Background: a prosthetic hand is freed from its forearm by pressing two opposed buttons at the wrist. The cuff round the wrist is open behind the buttons, so that they can be fitted. This part closes it, and keeps a knock from freeing the hand.

Distances run forward from the face of the forearm's ring, and radii from the wrist axis.

- Cuff: ends 1.5 mm ahead of the ring, outside radius 25 mm. This part is fixed to it.
- Wrist plate inside: 44.6 mm in diameter.
- The forearm's ring, 44.6 mm in diameter, turns against the hand and must not rub on this part. Nor must the neck of the forearm's socket, which turns with the ring: it lies round it, out to radius 24.1 mm, and starts 0.3 mm behind the ring's face.
- Buttons: at top and bottom, from 1.8 to 8.8 mm ahead of the ring, 17 mm wide, crown at radius 28.5 mm. A catch lets go after 1.7 mm of travel.
- A flat surface that strikes a button must stop before that; a fingertip must still press it fully.
- Visible; 200 a year.

This is a thin ring with two raised lugs, sintered in PA12 lying flat and then painted. At 200 a year a mould would not pay.

The ring fills the space behind the cuff: 1.35 mm thick, with 0.05 mm for glue in front, and ends 0.1 mm ahead of the face of the forearm's ring. That ring is smaller than this part's bore and cannot rub on it; the socket's neck turns 0.4 mm behind. This part's bore of 44.9 mm passes the wrist plate with 0.15 mm all round, and its outside follows the cuff at radius 25 mm.

The lugs do the guarding. Each is a disc of 14 mm radius whose top lies at radius 27.3 mm, 1.2 mm below the button's crown. A table edge or door that lies across both, parallel to the wrist axis, pushes the button in by 1.2 mm and then rests on the lug, 0.5 mm before the catch lets go. Across the hand the crown is an arch of 14 mm radius too, so a surface that leans sideways also stops after 1.2 mm. With a lug of 5.5 mm radius, the arches' radii would differ by 8.5 mm and their centres by 7.3 mm, and a surface leaning 25° sideways would push the button in by 8.5 / cos 25° - 7.3 = 2.1 mm. A fingertip is soft and presses ahead of the lug, so it still reaches full travel.

The lower button is not yet safe, as the cuff still lacks a lug ahead of it. A surface that leans 6° toward the cuff there rests on this part's lug and pushes the button's front edge, 7.35 mm further forward, in by 1.2 + 0.8 = 2.0 mm: its catch lets go, and only the upper one still holds the hand. Before this part is made, the cuff must get a lug of the same arch, from 9.1 to 11.1 mm ahead of the forearm's ring and with its top at radius 27.3 mm. A flat surface then can't dip between the two lugs, and pushes the button in by 1.2 mm at most. A fingertip can still press that button fully: at its full travel of 2.3 mm the crown lies 2.3 - 1.2 = 1.1 mm below the tops of the two lugs, and a soft fingertip sinks that far between them, as they stand over 7 mm apart. At the top the end of the hand's back plate already stands there, at radius 29.6 mm.

A 0.6 mm chamfer breaks the outer rear edge.

The model, in build123d, shows this part only:

```python
"""Cuff rim. Closes the cuff behind the release buttons, with a domed lug that guards each.

x runs backward along the wrist axis from the face of the forearm's ring, so that places ahead of it are negative; z points to the upper button.
"""

from build123d import *

GLUE_GAP = 0.05
CUFF_END, CUFF_R, RIM_END, RIM_CHAMFER, RIM_LUG_R, RIM_LUG_TOP = -1.5, 25, -0.1, 0.6, 14, 27.3  # the lugs have the arch of the buttons' crowns; with the back plate's end above, and below with a lug that the cuff must still get, they stop a flat knock before a button has let go
CUFF_PLAY = 0.15
WRIST_D = 44.6


def turned(profile, axis=Axis.Z):
    """A solid of revolution from (radius, height) points."""
    return Solid.revolve(Face(Wire.make_polygon([(r, 0, h) if axis == Axis.Z else (h, 0, r) for r, h in profile])), 360, axis)


RELEASES = [Rot(0, 0, 0), Rot(180, 0, 0)]

def disc(r):
    return turned([(0, CUFF_END + GLUE_GAP), (r, CUFF_END + GLUE_GAP), (r, RIM_END - RIM_CHAMFER), (r - RIM_CHAMFER, RIM_END), (0, RIM_END)], Axis.X)

with BuildPart() as rim:
    add(disc(CUFF_R))
    add([side * Pos(0, 0, RIM_LUG_TOP - RIM_LUG_R) * disc(RIM_LUG_R) for side in RELEASES])
    with Locations(Plane.YZ):
        Hole(WRIST_D / 2 + CUFF_PLAY)

result = rim.part
```
